Test crews reach the cable terminals of a 400 V load bank through a hatch in its front door. Only someone with the key may open it. Positions are x, z from the centre of the opening, which is 550 wide and 380 high.

- Shut, it lies flush with the door's outer face and leaves no gap that a finger could enter.
- A ledge 15 behind that face reaches 9 into the opening at the left, top and bottom. The hatch stops on it.
- Two hinges have their pins on x 275, at z ±140. Each takes two M5 screws at x 262.5, 25 apart. The hatch opens 180°.
- A cam lock sits at (−250, 0). Its body is 22 in diameter, with two upright flats 20 apart, and the key turns it with 0.3 N·m.
- A switch plunger presses on the back at (−225, 172) with up to 5 N.
- An earth lead from the door ends in an M6 ring lug on the hatch's back, at (235, 0).
- Indoor use, with frequent opening; 60 a year.

A shallow tray suits this hatch: 1.5 mm DC01 steel, laser cut, folded on four edges and powder coated. Sixty a year would not repay a press tool.

The tray is 546 × 376, which leaves a gap of 2 all round, and the ledge closes that gap from behind on three sides. The folds are 15 deep, so their edges land on the ledge just as the face comes level with the door. They also keep the sheet flat where the switch pushes on it.

The lock's hole is 22.6 across, with two flats 20.5 apart. In a plain round hole only the clamping of its nut would keep the lock from turning with the key.

The hinge screws need more thread than 1.5 mm of sheet offers, under two turns of M5, so four holes of 6.4 take press-in nuts. They end 7.3 from the outer edge. The folds are therefore made on a narrow die, which keeps clear of them.

Hinges on coated sheet are no sure path to earth, so the earth lead needs a stud. The part as drawn has none: before coating, an M6 × 14 weld stud with a flange must go on the back at (235, 0), and its thread and flange must stay bare.

The part in FreeCAD (millimetres):

```python
"""Hatch, lying face up: its outer face is z = 0, and y is the brief's z. HATCH_Z is the height of the opening's centre above the ground."""

import FreeCAD as App
import Part
from FreeCAD import Vector
import math

RIGHT, BACK, UP = Vector(1, 0, 0), Vector(0, 1, 0), Vector(0, 0, 1)
LEFT = Vector(-1, 0, 0)
FRONT = Vector(0, -1, 0)


def both(v):
    return [-v, v]


def row(count, pitch, middle=0):
    return [middle + (k - (count - 1) / 2) * pitch for k in range(count)]


SKIN = 1.5
PLATE = 2
CLINCH = {3: (4.2, 6.3, 1.5), 4: (5.4, 7.9, 2), 5: (6.4, 8.7, 2), 6: (8.7, 11, 4)}  # shank, body, height
GAP = 2
FOLD = 15
HINGE_HOLES = 25
HATCH_Z, HATCH_W, HATCH_H = 420, 550, 380
HATCH_HINGES = row(2, 280, HATCH_Z)
LOCK_X = -250
LOCK_FLATS = 20
FLAT_PLAY = 0.5
DEVICE_HOLE = 22.6


def bend_radius(t):
    """Inside: one punch, of radius 2, folds sheet up to 2 thick."""
    return max(t, PLATE)


def setback(t):
    return bend_radius(t) + t


def hinge_holes(axis_x, zs, side):
    return [(axis_x + side * HINGE_HOLES / 2, z + dz) for z in zs for dz in both(HINGE_HOLES / 2)]


def about(level, spots):
    """Places on an upright face, measured from a height."""
    return [(x, z - level) for x, z in spots]


HATCH_NUTS = hinge_holes(HATCH_W / 2, HATCH_HINGES, -1)


def hole(d, x, y, start=-10, end=10):
    return Part.makeCylinder(d / 2, end - start, Vector(x, y, start))


def flange(way, reach, length, depth, t):
    """Folds an edge of a sheet that lies under z = 0 down; reach is to the outer face."""
    along = way.cross(UP)
    r, s = bend_radius(t), setback(t)
    bend = reach - s

    def at(u, v):
        return way * u + UP * v - along * (length / 2)

    def mid(radius):
        d = radius * math.sqrt(0.5)
        return at(bend + d, -s + d)

    profile = Part.Wire([
        Part.LineSegment(at(bend - t, 0), at(bend, 0)).toShape(),
        Part.Arc(at(bend, 0), mid(s), at(reach, -s)).toShape(),
        Part.LineSegment(at(reach, -s), at(reach, -depth)).toShape(),
        Part.LineSegment(at(reach, -depth), at(reach - t, -depth)).toShape(),
        Part.LineSegment(at(reach - t, -depth), at(reach - t, -s)).toShape(),
        Part.Arc(at(reach - t, -s), mid(r), at(bend, -t)).toShape(),
        Part.LineSegment(at(bend, -t), at(bend - t, -t)).toShape(),
        Part.LineSegment(at(bend - t, -t), at(bend - t, 0)).toShape(),
    ])
    return Part.Face(profile).extrude(along * length)


def pan(w, h, depth):
    """A panel with all four edges folded down."""
    bends = 2 * setback(SKIN)
    sheet = Part.makeBox(w - bends, h - bends, SKIN, Vector(-(w - bends) / 2, -(h - bends) / 2, -SKIN))
    flanges = [
        flange(way, across / 2, along - bends, depth, SKIN)
        for way, across, along in ((RIGHT, w, h), (LEFT, w, h), (BACK, h, w), (FRONT, h, w))
    ]
    return sheet.multiFuse(flanges).removeSplitter()


hatch = pan(HATCH_W - 2 * GAP, HATCH_H - 2 * GAP, FOLD)

flats = LOCK_FLATS + FLAT_PLAY
lock = hole(DEVICE_HOLE, LOCK_X, 0).common(
    Part.makeBox(flats, 40, 40, Vector(LOCK_X - flats / 2, -20, -20))
)  # flats keep the lock from turning
hatch = hatch.cut(lock)

for x, y in about(HATCH_Z, HATCH_NUTS):
    hatch = hatch.cut(hole(CLINCH[5][0], x, y))

result = hatch
Part.show(result)
```
